Link between a gripper's piston and its two jaws. Datum: the face of the washer on the piston, against which this part is clamped; heights run toward the jaws.
- Below the datum: a washer 1.5 mm thick with a 4.8 mm hole, then a 4.5 mm seat in the piston, ending at −5.5 mm. An M3 screw comes up the middle to +0.4 mm.
- Rod seal for a 6 mm rod and a sleeve with a 6.0 mm bore: they cover 7.5 to 17 mm with the piston down, and 4.5 mm lower on the rod with it up.
- Drive pin: 3 m6 × 10 mm, crosswise at 23.6 mm.
- On it ride two jaw arms, 4.94 mm thick together, reaching 3.7 mm below the pin's centre.
- Guide walls 10.6 mm apart, square to the pin, must stop rotation beyond about 2°.
- A cover limits the height to 27.3 mm.
- Force 161 N. A magnet sits close by.
- 3,000 a year.

A magnet close by and a seal running on the surface call for a non-magnetic, rust-resistant steel that machines well, so I use 303. The rod is turned and tapped, its fork is milled and cross-reamed, and the shank is ground where seal and sleeve run.

The 4.47 mm pilot is 5 mm long and stops 0.5 mm short of its seat, so the shoulder always clamps the washer. The screw has 5.4 mm of thread. The wall round that thread is only about 0.7 mm, which is the rod's thinnest place.

The shank is 5.95 mm and runs to 17.6 mm, just past the sleeve.

The fork is 6.5 × 10.4 mm. Its flats have 0.2 mm of play between the guide walls, which holds it to about 2°. The 5.2 mm slot takes both arms and goes 4 mm below the pin's centre. The legs are 2.6 mm thick, so the 10 mm pin ends inside their faces and can't rub on the walls.

The part in CadQuery (millimetres):

```python
"""Piston rod, jaw end up. z = 0 is the pilot's lower end, 5 mm below the washer's face; BORE_FLOOR and the _Z heights count from the gripper's base."""

from math import radians, tan
import cadquery as cq

RUNNING = 0.05
PIN_PRESS = 0.016  # reamed P7 for an m6 pin
LEAD_IN = 0.5
EDGE = 0.3
DRILL_POINT = 140
PITCH = {2: 0.4, 3: 0.5, 4: 0.7}
THREAD_MOUTH = 0.25
BORE_FLOOR = 10.5
PIVOT_Z = 51.5
PISTON_H = 11.5
WASHER_T = 1.5
PISTON_THREAD = 3
ROD_D = 6
PILOT_D = 4.5
PILOT_L = 5
PILOT_PLAY = 0.03
ROD_THREAD_DEPTH, ROD_DRILLED = 6.5, 8
FORK_W, FORK_T, FORK_L, FORK_SLOT_W, FORK_SLOT_DEPTH = 6.5, 10.4, 9, 5.2, 7
DRIVE_PIN_D = 3
DRIVE_PIN_INSET = 3
DRIVE_DROP = 4.4  # the drive pin lies this far below the pivots when the fingers are closed
WASHER_Z = BORE_FLOOR + PISTON_H
BUMPER_Z = WASHER_Z + WASHER_T
ROD_Z = BUMPER_Z - PILOT_L
DRIVE_PIN_Z = PIVOT_Z - DRIVE_DROP
ROD_L = DRIVE_PIN_Z + DRIVE_PIN_INSET - ROD_Z


def point_length(d):
    """Length of a drill's point."""
    return d / 2 / tan(radians(DRILL_POINT / 2))


def blind_hole(d, depth, drill_d, drilled, mouth=THREAD_MOUTH):
    """The room of a chamfered hole that is tapped or reamed to d, with its deeper drilling."""
    r, core = d / 2, drill_d / 2
    return (
        cq.Workplane("XZ")
        .polyline([(0, 0), (r + mouth, 0), (r, mouth), (r, depth), (core, depth), (core, drilled), (0, drilled + point_length(drill_d))])
        .close()
        .revolve(360, (0, 0), (0, 1))
    )


def tapped_hole(thread, depth, drilled):
    return blind_hole(thread, depth, thread - PITCH[thread], drilled)


def fork_slot():
    """The room between the fork's two legs, with a lead-in at each end."""
    x, y = FORK_W / 2, FORK_SLOT_W / 2
    return (
        cq.Workplane("XY", origin=(0, 0, ROD_L - FORK_SLOT_DEPTH))
        .polyline([
            (x, y + LEAD_IN), (x - LEAD_IN, y), (LEAD_IN - x, y), (-x, y + LEAD_IN),
            (-x, -y - LEAD_IN), (LEAD_IN - x, -y), (x - LEAD_IN, -y), (x, -y - LEAD_IN),
        ])
        .close()
        .extrude(FORK_SLOT_DEPTH)
    )


def fork():
    """The fork, with the flats by which the rod is gripped and clocked."""
    return (
        cq.Workplane("XY", origin=(0, 0, ROD_L - FORK_L))
        .rect(FORK_W, FORK_T)
        .extrude(FORK_L)
        .edges("|Z")
        .chamfer(EDGE)
        .cut(fork_slot())
        .faces(">Z")
        .edges()
        .chamfer(EDGE)
    )


pilot_d, shank_d = PILOT_D - PILOT_PLAY, ROD_D - RUNNING
rod = (
    cq.Workplane("XY")
    .circle(pilot_d / 2)
    .extrude(PILOT_L)
    .faces("<Z")
    .edges()
    .chamfer(EDGE)
    .faces(">Z")
    .workplane()
    .circle(shank_d / 2)
    .extrude(ROD_L - FORK_L - PILOT_L)
    .union(fork())
)
rod = (
    rod.copyWorkplane(cq.Workplane("XZ", origin=(0, -FORK_T / 2, ROD_L - DRIVE_PIN_INSET)))
    .pushPoints([(0, 0)])
    .cskHole(DRIVE_PIN_D - PIN_PRESS, DRIVE_PIN_D + 2 * EDGE, 90, depth=FORK_T)
    .cut(tapped_hole(PISTON_THREAD, ROD_THREAD_DEPTH, ROD_DRILLED))
)

result = rod
```
